This is the rear air panel of a charging dock, which also carries the mains and network sockets. 100 a year.

Heights are from the dock's underside, distances from its middle. The base plate's top is at 5 mm, with two M4 screws from below, 232 mm back and 150 mm to each side. The lower skin beside it leans outward by 29 degrees. Above that, a foam seal and two posts define the panel's outer plane. It passes 285.7 mm back at 58.4 mm up and leans inward by 17 degrees. The posts take 3.5 mm screws 170 mm up that plane, 100 mm to each side. The seal encloses 382 x 114 mm, beginning 25 mm up the plane; air may enter only there, through filter mats.

The C14 inlet needs a cut-out of 47.5 x 27.5 mm and two M3 screws 40 mm apart. The network socket has an M24 thread. The panel must be earthed. Fingers touch its outside.

The panel must stand on the base, follow the skin outward and then lean back against the seal. One 2 mm sheet of 5052 does this with two folds, of 60 and 47 degrees. It is laser-cut flat, 410 mm wide, so every opening is made before folding.

Eight slots of 18.5 x 98 mm, four on each side, give about 144 cm2 for air. The middle 158 mm stays closed for the sockets, which need flat, stiff metal round them. The bars between the slots are 11 mm wide.

Clinch nuts in the foot take the M4 screws from below, so no loose nut has to be held above them. An M4 earth stud has its hole in the sloping middle leg, lower than the inlet and to one side, and is masked from the paint. The slots' edges are broken on the mill, as the panel is too large to tumble, and the sheet is powder-coated.

The part in build123d (millimetres):

```python
"""Rear louvre. Its origin is the middle of the foot's inner edge, on the underside: 220 back from the dock's middle and 5 over the dock's underside. y points to the rear, z up."""

import math
from build123d import *

CLEAR_3 = 3.4
CLEAR_4 = 4.5
CLINCH_HOLE = 5.4
SHEET = 2
LOUVRE_W = 410
LOUVRE_LEGS = (34, 55.7, 179)
LOUVRE_BENDS = (60, 47)
BEND_R = 2
LOUVRE_SCREWS = [(-150, 12), (150, 12)]
SLOTS, SLOT_PITCH, SLOT, SLOT_CORNER, SLOT_Y = 13, 29.5, (18.5, 98), 4.5, 78
BOSS_AT = [(-100, 170), (100, 170)]
PANEL_EARTH_AT = (-62, 36)
INLET_AT = (-30, 80)
INLET_CUT = (47.5, 27.5)
INLET_SCREW_Y = 20
JACK_AT = (40, 80)
JACK_THREAD = 24
REAR_BLANK = 5  # slots that the rear louvre gives up to its sockets


def leg_places(legs, bends, thick):
    """Where each flat leg of a folded sheet starts: on its underside, with y along it."""
    places = [Location()]
    for length, angle in zip(legs, bends):
        centre = thick + BEND_R if angle > 0 else -BEND_R
        places.append(places[-1] * Pos(0, length, centre) * Rot(angle, 0, 0) * Pos(0, 0, -centre))
    return places


def round_holes(places, d):
    with BuildSketch() as holes:
        with Locations(*places):
            Circle(d / 2)
    return holes.sketch


INLET_SCREWS = [(INLET_AT[0], INLET_AT[1] + side * INLET_SCREW_Y) for side in (1, -1)]


def slot_places(rear):
    return [(k * SLOT_PITCH, SLOT_Y) for k in range(-(SLOTS // 2), SLOTS // 2 + 1) if not rear or abs(k) > REAR_BLANK // 2]


def louvre_openings(rear):
    with BuildSketch() as face:
        with Locations(*slot_places(rear)):
            RectangleRounded(*SLOT, SLOT_CORNER)
        add(round_holes(BOSS_AT, CLEAR_4))
        if rear:
            with Locations(INLET_AT):
                RectangleRounded(*INLET_CUT, 2)
            add([round_holes(INLET_SCREWS, CLEAR_3), round_holes([JACK_AT], JACK_THREAD + 0.4)])
    earth = {1: round_holes([PANEL_EARTH_AT], CLEAR_4)} if rear else {}  # masked from the paint
    return {0: round_holes(LOUVRE_SCREWS, CLINCH_HOLE), **earth, 2: face.sketch}


width = LOUVRE_W
legs = LOUVRE_LEGS
bends = LOUVRE_BENDS
thick = SHEET
openings = louvre_openings(True)

with BuildPart() as sheet:
    for k, (place, length) in enumerate(zip(leg_places(legs, bends, thick), legs)):
        with BuildSketch(Plane(place)):
            Rectangle(width, length, align=(Align.CENTER, Align.MIN))
            if k in openings:
                add(openings[k], mode=Mode.SUBTRACT)
        extrude(amount=thick)
        if k < len(bends):
            with BuildSketch(Plane(place * Pos(0, length, thick / 2) * Rot(90, 0, 0))):
                Rectangle(width, thick)
            centre = Plane(place * Pos(0, length, thick + BEND_R if bends[k] > 0 else -BEND_R))
            revolve(axis=Axis(centre.origin, centre.x_dir * math.copysign(1, bends[k])), revolution_arc=abs(bends[k]))

result = sheet.part
```
